Background: a toy robot's left leg swings on a hip pivot. This is the outer half of its thigh shell. Datum: the hip axis on the plane where inner and outer halves meet; back, up and out are positive.

Requirements:
- Inner half: screw holes at (−15.5, −14), (29, −23) and (9.5, −78), with sockets 5.3 across and 1 deep.
- The hip screw, with its 10 mm flange, goes in from outside along the hip axis.
- A cover 18 by 27 closes that access, from +7 to −20. It seats 22.6 out. Its hooks, 10.2 across, catch 7.6 behind the seat, and its 3.6 peg lies at −15.
- A link beside the hip turns on a pin at (20, 0) that ends 2.2 out. It must not slide off. Its eye, 12.4 across, reaches 1.7 out. As the leg swings 10° each way, pin and eye move 3.5 up and down in the thigh.
- Shin: four 6 mm spigots at 0 and 19 back, −69 and −87 up, enter from 14.7 to 10.7 out. Each takes up to 54 N.
- Knee cap: 20 mm disc with a 3.6 peg at (−2, −53).
- 100,000 a year.

Everything on this half faces either straight out or straight in, so it is an ABS half shell with 1.8 mm walls from a plain two-plate mould. Two pads are much thicker: the one under the cover, up to about 4 mm, and the one under the knee cap, nearly 6 mm at its front edge. They cool slowest and may sink, which cover and cap hide.

A hole on the hip axis, 10.4 mm across at its narrowest, passes the screw's flange. A collar behind it ends 7.6 mm below the cover's seat, and its end is the ledge for the hooks. Inside, a rib stands 2.5 mm from the joint, 0.3 beyond the link's pin. It keeps the link on without rubbing hard.

At the knee the shell narrows to a core that fits inside the shin. Four sockets with collars, 6.1 mm across at the mouth, take the spigots. At 54 N over 6 by 4 mm, the bearing pressure is about 2 MPa, low for ABS, and the load bypasses the screws. Three posts take the screws from the inner half, so no screw shows outside. The core's end is open for the lower leg's parts.

CAD program (build123d, mm):

```python
"""Left thigh outer. x points back, y up and z out from the joint; the hip axis lies at x = 4, y = 164."""

import math
from functools import cache, partial
from build123d import *

WALL = 1.8
DRAFT, BOSS_DRAFT, SHUT_DRAFT = 1, 0.75, 3  # the last for edges beside which the mould's halves shut on each other
COVE, ROOT = WALL / 2, WALL / 3  # inside radii between two walls, and at the root of a rib or boss
UNDER = 2  # a skin begins this far behind its parting plane
PILOT = 2.1
PILOT_DEEP = 20
CLEAR = 2.8
POST, WELL, BOSS, FLOOR, SPIGOT = 5.2, 5.4, 7.6, 2, 1  # a post's tip enters the boss of the other half
PEG_HOLE = 3.8
LEG_X = 39
HIP = (4, 164)
KNEE = (2, 111)
LINK_BACK, PIVOT_PLAY = 20, 0.2  # the link's pivots lie this far behind hip and ankle
STRIDE = 10  # degrees each way
TRUNNION = 8
TRUNNION_DRAFT = 0.5
KNEE_PINS, KNEE_PIN_D, KNEE_PIN_L, KNEE_SEAT = [(y, z) for y in (4, 23) for z in (77, 95)], 6, 4, 9.4
THIGH = [(104, -16, 37, 21, 0.66), (126, -18.5, 38, 22.5, 0.66), (148, -20, 37.5, 22.3, 0.66), (170, -20.3, 34, 21.3, 0.66)]
THIGH_TOP = [(-30, 90), (50, 90), (50, 157), (-30, 168)]
THIGH_OUTSIDE = [(105, -5), (139, 32), (200, 32), (200, -5)]  # (height, half width)
THIGH_FLAT = 15.6
THIGH_INSIDE = [(105, -5), (130, 24), (132, 24), (139, THIGH_FLAT), (200, THIGH_FLAT), (200, -5)]
HIP_DOME = [(0, -5), (23, -5), (22.8, 6, 14), (17, 17), (17, 18), (16.5, 20.5, 1), (0, 20.5)]
HIP_DRUM = [*HIP_DOME[:2], (22.6, 17), (0, 17)]
SIDE_PLATE, PLATE_SEAT = (-5, 13, 144, 171), 22.6
HIP_ACCESS = 10.7
HOOK_L = 7.6
KNEE_CORE, KNEE_SIDE = [(65, -12.5, 34.5, 14.5, 0.84), (136, -12.5, 34.5, 14.5, 0.84)], 14.7
KNEE_END = [(-30, 60), (50, 60), (50, 70), (-3, 70), (-3, 103), (-30, 103)]
KNEE_CAP_D = 20
THIGH_SCREWS = [(-11.5, 150, 1), (33, 141, 1), (13.5, 86, 1)]
LINK_EYE = 12.4
LINK_HOOD = [(10, 146), (32.6, 146), (32.6, 176, 8.5), (10, 176)]  # it covers the link's upper eye
BLOCK_W = 23
TRUNNION_END = 41.2
ROCKER_Z = 149
BALL = 4.8
LEG_WIRE = (10, 180)


def oblong(x0, x1, y0, y1, r=0):
    return [(x0, y0, r), (x1, y0, r), (x1, y1, r), (x0, y1, r)]


def around(at, wide, high, r=0):
    return oblong(at[0] - wide / 2, at[0] + wide / 2, at[1] - high / 2, at[1] + high / 2, r)


def outline(corners, inset=0, z=0, on_axis=False):
    """The closed wire through the corners, moved inward by inset. on_axis: a side along x = 0 stays there."""
    points, count = [Vector(c[0], c[1], z) for c in corners], len(corners)
    turn = math.copysign(1, sum(points[k - 1].cross(points[k]).Z for k in range(count)))
    ways = [(points[(k + 1) % count] - points[k]).normalized() for k in range(count)]
    moves = [0 if on_axis and corners[k][0] == corners[(k + 1) % count][0] == 0 else inset * turn for k in range(count)]
    ends = []
    for k, corner in enumerate(corners):
        a, b = ways[k - 1], ways[k]
        sine = a.cross(b).Z
        point = points[k] + (b * moves[k - 1] - a * moves[k]) / sine
        if len(corner) > 2 and corner[2]:
            r, half = max(corner[2] - inset * math.copysign(1, sine * turn), 0.3), math.radians(a.get_angle(b)) / 2
            ends.append((point - a * r * math.tan(half), point + (b - a).normalized() * r * (1 / math.cos(half) - 1), point + b * r * math.tan(half)))
        else:
            ends.append((point,))
    edges = []
    for k, end in enumerate(ends):
        if len(end) > 1:
            edges.append(Edge.make_three_point_arc(*end))
        edges.append(Edge.make_line(end[-1], ends[(k + 1) % count][0]))
    return Wire(edges)


def pad(corners, *levels):
    """A ruled loft through one outline at several (height, inset)."""
    return Solid.make_loft([outline(corners, inset, z) for z, inset in levels], ruled=True)


def prism(corners, top, inset=0, edge=0, base=-UNDER, draft=DRAFT, size_at=0):
    """A drafted extrusion with its top edge chamfered. The outline has its size at the height size_at."""
    lean = lambda z: inset + (z - size_at) * math.tan(math.radians(draft))
    top, edge = top - inset, max(edge - 0.6 * inset, 0.3) * bool(edge)
    return pad(corners, (base, lean(base)), *[(top - edge, lean(top - edge))] * bool(edge), (top, lean(top) + edge))


def rib(corners, base, top=80):
    """A rib that hangs from a shell down to base, where it has its size."""
    return prism(corners, top, base=base, draft=-BOSS_DRAFT, size_at=base)


def window(corners, base, top, draft=BOSS_DRAFT):
    return prism(corners, top, base=base, draft=draft, size_at=(base + top) / 2)


def notch(corners, top):
    """An opening in a shell's rim. Its edges lean, and the mould's halves shut beside them."""
    return prism(corners, top, draft=SHUT_DRAFT, size_at=top * (1 - DRAFT / SHUT_DRAFT))


def peg(at, d, start, end, draft=BOSS_DRAFT):
    """A round pin along z that is d across at start, and narrows toward end."""
    far = d - 2 * abs(end - start) * math.tan(math.radians(draft))
    plane = Plane((at[0], at[1], start), x_dir=(1, 0, 0), z_dir=(0, 0, end - start))
    return Solid.make_cone(d / 2, far / 2, abs(end - start), plane) if draft else Solid.make_cylinder(d / 2, abs(end - start), plane)


def turned(corners, at=(0, 0, 0), way=(0, 0, 1), inset=0):
    """An outline of (radius, length) revolved about the line through at along way."""
    way = Vector(way).normalized()
    out = Vector(1, 0, 0) if abs(way.Z) > 0.99 else (way * way.Z - Vector(0, 0, 1)).normalized()
    profile = Plane(at, x_dir=out, z_dir=out.cross(way)) * Face(outline(corners, inset, on_axis=True))
    return Solid.revolve(profile, 360, Axis(at, way))


def along_x(corners, inset=0, reach=150):
    """An outline of (y, z) drawn through along x."""
    return Solid.extrude(Plane.YZ.offset(-reach) * Face(outline(corners, inset)), (2 * reach, 0, 0))


def body(rows, inset=0):
    """A smooth half body along y through rows (y, x0, x1, height, fullness); fullness 0.55 is an ellipse."""
    wires, lean = [], math.tan(math.radians(1.5 * DRAFT))
    for k, (y, x0, x1, high, full) in enumerate(rows):
        before, after = rows[max(k - 1, 0)], rows[min(k + 1, len(rows) - 1)]
        steep = [math.hypot(1, (after[i] - before[i]) / (after[0] - before[0])) for i in (1, 2, 3)]
        x0, x1, high = x0 + inset * steep[0], x1 - inset * steep[1], high - inset * steep[2]
        mid, feet, edges = (x0 + x1) / 2, [], []
        for x, tilt in ((x0, lean * steep[0]), (x1, -lean * steep[1])):
            feet.append((x - tilt * UNDER, y, -UNDER))
            edges.append(Edge.make_bezier(feet[-1], (x + tilt * full * high, y, full * high), (mid + full * (x - mid), y, high), (mid, y, high)))
        wires.append(Wire([*edges, Edge.make_line(*feet)]))
    return Solid.make_loft(wires, ruled=len(rows) == 2)


def fused(*solids):
    with BuildPart() as union:
        add(list(solids))
    return union.part


def sharp_edges(solid, hollow=True):
    """The inside corners of a solid or, if not hollow, its outside corners; those of a skin's base are left out."""
    sides, found = {}, []
    for side in solid.faces():
        for edge in side.edges():
            sides.setdefault(edge, []).append(side)
    for edge, pair in sides.items():
        if len(pair) == 2 and edge.length > 0.001 and (at := edge.position_at(0.5)).Z > 0.1 - UNDER:
            a, b = (side.normal_at(at) for side in pair)
            if a.get_angle(b) > 40 and (a.cross(b).dot(edge.tangent_at(0.5)) < 0) == hollow:
                found.append(edge)
    return ShapeList(found)


def coved(skin, inset, radius=COVE):
    """A skin as it is or, where it is the room inside the wall, with its corners rounded."""
    return skin.fillet(radius, sharp_edges(skin, hollow=False)) if inset == WALL else skin


def boss(x, y, level):
    return peg((x, y), BOSS, level - SPIGOT, 80, -BOSS_DRAFT)


def well(x, y, level):
    """The screw's well, its hole through the floor, and the socket for the other half's post."""
    grown = (90 - level) * math.tan(math.radians(BOSS_DRAFT))
    return turned([(0, -SPIGOT - 0.5), (POST / 2 + 0.15, -SPIGOT - 0.5), (POST / 2 + 0.05, 0), (CLEAR / 2, 0), (CLEAR / 2, FLOOR), (WELL / 2, FLOOR), (WELL / 2 + grown, 90 - level), (0, 90 - level)], (x, y, level))


def post(x, y, level, pilot=PILOT):
    """A post with a pilot hole. Its tip lies level beyond the parting plane."""
    grown = (80 + level) * math.tan(math.radians(BOSS_DRAFT))
    return turned([(0, PILOT_DEEP), (pilot / 2 - 0.21, PILOT_DEEP), (pilot / 2, 0.3), (pilot / 2 + 0.25, 0), (POST / 2 - 0.2, 0), (POST / 2, 0.3), (POST / 2 + grown, 80 + level), (0, 80 + level)], (x, y, -level))


def web(at, toward, wide=4.6, base=0):
    """Ties a screw boss to the wall beside it; toward is the step from the boss into that wall."""
    (x, y), (u, v) = at[:2], toward
    return rib(around((x + u / 2, y + v / 2), abs(u) or wide, abs(v) or wide), base)


def tie(at, reach):
    """Ties a post to the wall that lies within reach of it along x, and leaves its pilot hole open."""
    return web(at, (reach, 0), 3.6, 0.3) - peg(at, POST - 1, -1, 90, 0)


def rooted(room, walls, where):
    """A shell's room less its inner walls, whose roots are rounded at the places that where accepts."""
    left = room.cut(*walls)
    is_root = lambda at: where(at) and any(wall.distance_to(at) < 0.001 for wall in walls)
    return left.fillet(ROOT, [edge for edge in sharp_edges(left, hollow=False) if is_root(edge @ 0.5)])


def shell(skin, raised=(), ribs=(), wells=(), posts=(), openings=(), recesses=(), walls=(), where=lambda at: True):
    """A half shell: its skin less the room inside, with inner walls, ribs, screw bosses and openings."""
    room = rooted(skin(WALL), walls, where) if walls else skin(WALL)
    inside = [*ribs, *(boss(*s) for s in wells), *(post(*s) for s in posts)]
    proud = [part.split(Plane.XY, Keep.BOTTOM) for part in inside if part.bounding_box().min.Z < -0.1]
    with BuildPart() as half:
        add([skin(0), *raised])
        split(bisect_by=Plane.XY)
        add(room.cut(*inside) if inside else room, mode=Mode.SUBTRACT)
        if proud:
            add(proud)
        for hollow in (*openings, *recesses, *(well(*s) for s in wells)):
            add(hollow, mode=Mode.SUBTRACT)
    return half.part


def thigh_skin(inset, inner=False):
    hood = prism(LINK_HOOD, THIGH_FLAT + 2.4, inset) if inner else prism(LINK_HOOD, 9, inset, 2)
    armour, hip = body(THIGH, inset) & prism(THIGH_TOP, 40, inset), turned(HIP_DRUM if inner else HIP_DOME, (*HIP, 0), inset=inset)
    side = along_x(THIGH_INSIDE if inner else THIGH_OUTSIDE, inset)
    if inset == WALL:
        return fused(coved(fused(hip, hood) & side, inset) if inner else fused(hip, hood), coved(armour & side, inset), body(KNEE_CORE, inset))
    return fused(fused(armour, hip, hood) & side, body(KNEE_CORE, inset))


def hip_bore(at=HIP):
    """The inner half's bore for the hip pivot. It tapers as the pivot does."""
    return peg(at, TRUNNION + PIVOT_PLAY, LEG_X - BLOCK_W, -3, TRUNNION_DRAFT)


def thigh_openings(inner=False):
    swing = LINK_BACK * math.sin(math.radians(STRIDE))
    slots = [window(around((HIP[0] + LINK_BACK - 0.15, HIP[1]), TRUNNION + 0.8, TRUNNION + 2 * swing + 0.05, TRUNNION / 2 + 0.1), 10, 20),  # its ends stop the leg
             window(around((HIP[0], ROCKER_Z), BALL + 0.25, BALL + 2, 1), 10, 20), peg(LEG_WIRE, 5.5, 8, 20)]
    access = [peg(HIP, HIP_ACCESS, 12, 25), peg((HIP[0], SIDE_PLATE[2] + 5), PEG_HOLE, 12, 25, 0)]
    return [notch(KNEE_END, 16), peg(KNEE, PEG_HOLE, 8, 18, 0), *(peg(at, KNEE_PIN_D + 0.24, 8, 18, TRUNNION_DRAFT) for at in KNEE_PINS), *(slots if inner else access)]


@cache
def thigh_half(inner):
    raised = [peg(KNEE, KNEE_CAP_D, 9, KNEE_SIDE), *(peg(at, KNEE_SEAT + 0.6, 12, KNEE_SIDE) for at in KNEE_PINS),
              *[prism(oblong(*SIDE_PLATE, 4), PLATE_SEAT, base=17, size_at=PLATE_SEAT)] * (not inner)]
    hub, keeper = peg(HIP, LINK_EYE, LEG_X - TRUNNION_END + 0.3, 80, -BOSS_DRAFT), rib(around((HIP[0] + LINK_BACK, HIP[1]), 1.2, 14), TRUNNION_END - LEG_X + 0.3)
    collars = [peg(at, KNEE_SEAT, KNEE_SIDE - KNEE_PIN_L, 20, -BOSS_DRAFT) for at in KNEE_PINS]
    ribs = [hub] if inner else [keeper, peg(HIP, HIP_ACCESS + 2.6, PLATE_SEAT - HOOK_L, 80, -BOSS_DRAFT), tie(THIGH_SCREWS[1], 6)]
    return shell(partial(thigh_skin, inner=inner), raised, [*ribs, *collars], THIGH_SCREWS * inner, THIGH_SCREWS * (not inner), thigh_openings(inner), [hip_bore()] * inner)


result = thigh_half(False)
```
